Job: mount a 22 kg servo motor on a robot's cast head and keep the gear grease behind it from reaching the motor.

1. Casting: flat face (the datum) with a 96 mm pilot bore. On a 200 circle it has four M12 threads at 45° and two M6 at 0° and 180°.
2. Motor: 180 mm square with corners rounded to 224 across, spigot 114.3 and 4 high, four holes for M12 on the 200 circle. Its face must stand 20 mm off the casting's.
3. A shaft with a ground 50 mm track passes through the middle. The track begins 12 mm outside the casting's face and runs inward.
4. Shaft speed up to 4,800 rpm; motor torque up to 58 N m.
5. It must stay in place while the motor is off.
6. 1,000 a year.

Three fits must share one axis: the pilot in the casting, the seal's seat and the motor's spigot. Turning makes them concentric, and at these loads bare 6061 aluminium is enough.

The plate is 20 mm thick, as the motor's position asks, and 226 across, which covers the motor's 224 corners. A 6 mm spigot of 95.96 enters the casting. On the motor's side a recess 5 deep takes the 4 mm spigot without bottoming.

The track's surface runs at π x 0.05 x 80 = 12.6 m/s, so I choose a 50 x 72 x 12 fluoroelastomer lip seal. Its seat ends in a 60 mm shoulder near the spigot's tip, which puts the whole seal on the ground track. The pilot has play, so the plate's face is laid in liquid gasket on the casting; otherwise grease could creep round the seal to the screw holes and the motor.

The four M12 screws pass straight through into the casting, so the plate needs no motor threads. Two M6 screws with sunk heads hold it while the motor is off.

CAD program (build123d, mm):

```python
"""Shoulder adapter."""

import math
from collections import namedtuple
from build123d import *

LEAD_IN = 0.5
RAMP_L, RAMP_RISE = 3, 1.1  # 20 degree lead-in of a bore that an O-ring enters, ISO 3601-2
DRILL_POINT = 0.18  # of the diameter: a carbide drill of 140 degrees
SLIP = 0.04  # off the diameter of a pilot or a sliding shaft
CLEARANCE = {3: 3.4, 4: 4.5, 5: 5.5, 6: 6.6, 8: 9, 10: 11, 12: 13.5, 16: 17.5, 20: 22}
COUNTERBORE = {4: 8, 5: 10, 6: 11, 8: 14.5, 10: 17.5, 12: 20, 16: 26}
SIDES = {"+X": (1, 0, 0), "-X": (-1, 0, 0), "+Y": (0, 1, 0), "-Y": (0, -1, 0), "+Z": (0, 0, 1), "-Z": (0, 0, -1)}
Holes = namedtuple("Holes", "name out spots d depth thread pitch thread_depth screw sink reamed", defaults=(0, 0, 0, 0, 0, False))
Pocket = namedtuple("Pocket", "name side mouth floor centre d corners cored fit ramp", defaults=(None, 0, False, False))
Track = namedtuple("Track", "name side mouth floor centre r width start end")  # a round-ended groove along an arc
Turned = namedtuple("Turned", "outside inside grooves reliefs", defaults=((), (), ()))  # (d, z) points; grooves outside and reliefs inside: (root d, z from, z to)
Key = namedtuple("Key", "shaft width length middle")  # a round-ended feather key, on the +x side


def polar(r, angle, centre=(0, 0)):
    return centre[0] + r * math.cos(math.radians(angle)), centre[1] + r * math.sin(math.radians(angle))


def ring(pcd, count, first=0, centre=(0, 0)):
    return [polar(pcd / 2, first + 360 * k / count, centre) for k in range(count)]


def oblong(u0, u1, v0, v1, r=0):
    return [(u0, v0, r), (u1, v0, r), (u1, v1, r), (u0, v1, r)]


def point(side, level, spot=(0, 0)):
    """A spot on a face: (y, z) on an X face, (x, z) on a Y face, (x, y) on a Z face."""
    u, v = spot[:2]
    return {"X": (level, u, v), "Y": (u, level, v), "Z": (u, v, level)}[side[1]]


def facing(side, level=0, spot=(0, 0)):
    return Plane(point(side, level, spot), x_dir=(0, 1, 0) if side[1] == "X" else (1, 0, 0), z_dir=SIDES[side])


def along(side, level=0, spot=(0, 0), spin=0):
    """Where a round piece lies whose z points to that side."""
    return facing(side, level, spot).location * Rot(0, 0, spin)


def drilled(name, side, level, spots, d, depth, reamed=False):
    return Holes(name, SIDES[side], [point(side, level, s) for s in spots], d, depth, reamed=reamed)


def passing(name, side, level, spots, screw, depth, sink=0):
    return drilled(name, side, level, spots, CLEARANCE[screw], depth)._replace(screw=screw, sink=sink)


def steps(start, *lands):
    """Lands (diameter, end) one after the other, as (d, z) points."""
    ends = [start, *(end for _, end in lands)]
    return [(d, z) for k, (d, _) in enumerate(lands) for z in ends[k:k + 2]]


Motor = namedtuple("Motor", "square plate body length spigot pcd screw key shaft_l draw power signal plug")  # power, signal: a socket's mouth and its way along z
LARGE_MOTOR = Motor(180, 18, 225, 265, 114.3, 200, 12, Key(35, 10, 40, 46), 70, 8, (150, 0, -140, 1), (106, 34, -232, 1), "M40")
Adapter = namedtuple("Adapter", "motor t pilot seal shape")
SHOULDER_ADAPTER = Adapter(LARGE_MOTOR, 20, 96, (50, 72, 12), Turned(steps(-6, (96 - SLIP, 0), (226, 20)), steps(-6, (60, -2), (72, 15), (LARGE_MOTOR.spigot, 20))))


def adapter_holes(adapter):
    motor = adapter.motor
    return [passing("adapter screws", "+Z", adapter.t, ring(motor.pcd, 2), 6, adapter.t, 7), passing("motor screws", "+Z", adapter.t, ring(motor.pcd, 4, 45), motor.screw, adapter.t)]


def rounded_corners(corners):
    """For each corner of an outline: where its radius begins, its middle and its end."""
    for before, corner, after in zip([corners[-1], *corners], corners, [*corners[1:], corners[0]]):
        tip, r = Vector(*corner[:2]), corner[2] if len(corner) > 2 else 0
        back, on = (Vector(*before[:2]) - tip).normalized(), (Vector(*after[:2]) - tip).normalized()
        half = math.radians(back.get_angle(on)) / 2
        yield (tip + back * r / math.tan(half), tip + (back + on).normalized() * r * (1 / math.sin(half) - 1), tip + on * r / math.tan(half)) if r else (tip, None, tip)


def outline(corners):
    """A face from corners (u, v) or (u, v, radius)."""
    turns, edges = list(rounded_corners(corners)), []
    for (start, middle, end), (following, _, _) in zip(turns, turns[1:] + turns[:1]):
        if middle is not None:
            edges.append(Edge.make_three_point_arc(start, middle, end))
        if (following - end).length > 1e-5:
            edges.append(Edge.make_line(end, following))
    return Face(Wire(edges))


def plan(side, level, corners):
    """An outline laid on a face."""
    plane = facing(side, level)
    return plane * outline([(*tuple(plane.to_local_coords(Vector(point(side, level, c))))[:2], *c[2:]) for c in corners])


def prism(side, start, end, corners):
    return Solid.extrude(plan(side, start, corners), point(side, end - start))


def spun(corners, place=Location()):
    """A solid of revolution from corners (r, z)."""
    return place * Solid.revolve(Plane.XZ * outline(corners), 360, Axis.Z)


def cutters(cut):
    """What a hole pattern, a pocket or a track takes away."""
    if isinstance(cut, Track):
        def at(radius, angle, beyond=0):
            return point(cut.side, cut.floor, polar(beyond * cut.width / 2, angle + 90, polar(radius, angle, cut.centre)))

        walls = (cut.r - cut.width / 2, cut.r + cut.width / 2)
        sides = [Edge.make_three_point_arc(*(at(radius, angle) for angle in (cut.start, (cut.start + cut.end) / 2, cut.end))) for radius in walls]
        ends = [Edge.make_three_point_arc(at(walls[0], angle), at(cut.r, angle, beyond), at(walls[1], angle)) for angle, beyond in ((cut.start, -1), (cut.end, 1))]
        return [Solid.extrude(Face(Wire(sides + ends)), point(cut.side, cut.mouth - cut.floor))]
    if isinstance(cut, Pocket):
        if cut.corners:
            return [prism(cut.side, cut.mouth, cut.floor, cut.corners)]
        r, depth = cut.d / 2, abs(cut.mouth - cut.floor)
        length, rise = (RAMP_L, RAMP_RISE) if cut.ramp else (LEAD_IN, LEAD_IN)
        mouth = [(r, depth - length), (r + rise, depth)] if cut.fit else [(r, depth)]
        return [spun([(0, 0), (r, 0), *mouth, (0, depth)], along(cut.side, cut.floor, cut.centre))]
    wide, deep = (COUNTERBORE[cut.screw], cut.sink) if cut.sink else (cut.thread, cut.thread_depth)
    mouth = [(cut.d / 2, -deep), (wide / 2, -deep), (wide / 2, 6)] if wide else [(cut.d / 2, 6)]
    hole = spun([(0, -cut.depth - DRILL_POINT * cut.d), (cut.d / 2, -cut.depth), *mouth, (0, 6)])
    return [Plane(spot, z_dir=cut.out).location * hole for spot in cut.spots]


def machine(*cuts):
    """Takes faces, seats and holes out of the part that is being built."""
    for cut in cuts:
        add(cutters(cut), mode=Mode.SUBTRACT)


def half_section(shape):
    """(r, z) corners of a turned piece, with a lead-in on every square outside corner."""
    inside = shape.inside or [(0, shape.outside[0][1]), (0, shape.outside[-1][1])]
    if inside[-1][1] < shape.outside[-1][1]:
        inside = [*inside, (0, inside[-1][1]), (0, shape.outside[-1][1])]
    corners = [Vector(d / 2, z) for d, z in [*shape.outside, *inside[::-1]]]
    points = []
    for before, corner, after in zip([corners[-1], *corners], corners, [*corners[1:], corners[0]]):
        come, go = corner - before, after - corner
        if corner.X > 4.5 and come.cross(go).Z > 0 and abs(come.dot(go)) < 1e-6 and min(come.length, go.length) > 2.5 * LEAD_IN:
            points += [corner - come.normalized() * LEAD_IN, corner + go.normalized() * LEAD_IN]
        else:
            points.append(corner)
    return [(round(p.X, 4), round(p.Y, 4)) for p in points]


def turn(shape):
    """Revolves a turned piece's section and sinks its grooves."""
    revolve(Plane.XZ * outline(half_section(shape)), Axis.Z)
    for root, start, end in shape.grooves:
        revolve(Plane.XZ * outline(oblong(root / 2, root / 2 + 4, start, end)), Axis.Z, mode=Mode.SUBTRACT)
    for root, start, end in shape.reliefs:
        revolve(Plane.XZ * outline(oblong(0, root / 2, start, end)), Axis.Z, mode=Mode.SUBTRACT)


adapter = SHOULDER_ADAPTER

with BuildPart() as plate:
    turn(adapter.shape)
    machine(*adapter_holes(adapter))

result = plate.part
```
